A joystick's shaft tilts in every direction about one point. This piece sits on the shaft and turns in a socket of glass-filled nylon. All heights count from the centre of tilt.

- Socket: spherical, radius 7.6 mm, open upwards; below it a throat 11.4 mm across begins 5 mm under the centre.
- Shaft: 6.94 mm stem; a 9 mm shoulder presses down 1.2 mm above the centre.
- A loose dust washer lies 2.8 mm above the centre. The piece must not lift it.
- Tilt: 7.5° straight, 10.5° on diagonals, thousands of times an evening, with silicone grease.
- Load: about 5 N downwards from a spring; 360 N sideways in abuse.
- The shaft may spin in it.
- 20,000 a year.

It slides all its life against glass-filled nylon and must keep moving when the grease thins, so I mould it in acetal.

The shape is a ball of 7.5 mm radius, 0.1 mm under the socket, with both ends cut flat. The upper cut is 1.2 mm above the centre, where the shaft's shoulder bears. At 10.5° its rim rises to 7.4 x sin 10.5° + 1.2 x cos 10.5° = 2.5 mm, still below the washer at 2.8 mm. The lower cut is 6 mm below the centre. There the edge swings out to 5.5 mm from the axis and clears the throat's 5.7 mm.

The bore is 7.1 mm at its lower end and widens upwards with 0.5° of draft. With at least 0.16 mm of play the shaft spins freely; another piece keeps it upright.

The mould parts at the equator, above the face that bears, so any flash there carries none of the spring's load. Sideways abuse spreads over roughly 70 mm², about 5 MPa.

The model, in CadQuery:

```python
"""Pivot."""

from math import radians, sqrt, tan
import cadquery as cq

FINE_DRAFT = 0.5
PIVOT_R, PIVOT_TOP, PIVOT_END, BORE = 7.5, 1.2, 6, 7.1  # at full throw the pivot's rim stays under the inner dust washer


def lean(height, angle=FINE_DRAFT):
    return height * tan(radians(angle))


result = (
    cq.Workplane("XZ")
    .moveTo(BORE / 2, -PIVOT_END)
    .lineTo(sqrt(PIVOT_R**2 - PIVOT_END**2), -PIVOT_END)
    .threePointArc((PIVOT_R, 0), (sqrt(PIVOT_R**2 - PIVOT_TOP**2), PIVOT_TOP))
    .lineTo(BORE / 2 + lean(PIVOT_TOP + PIVOT_END), PIVOT_TOP)
    .close()
    .revolve(360, (0, 0, 0), (0, 1, 0))
)
```
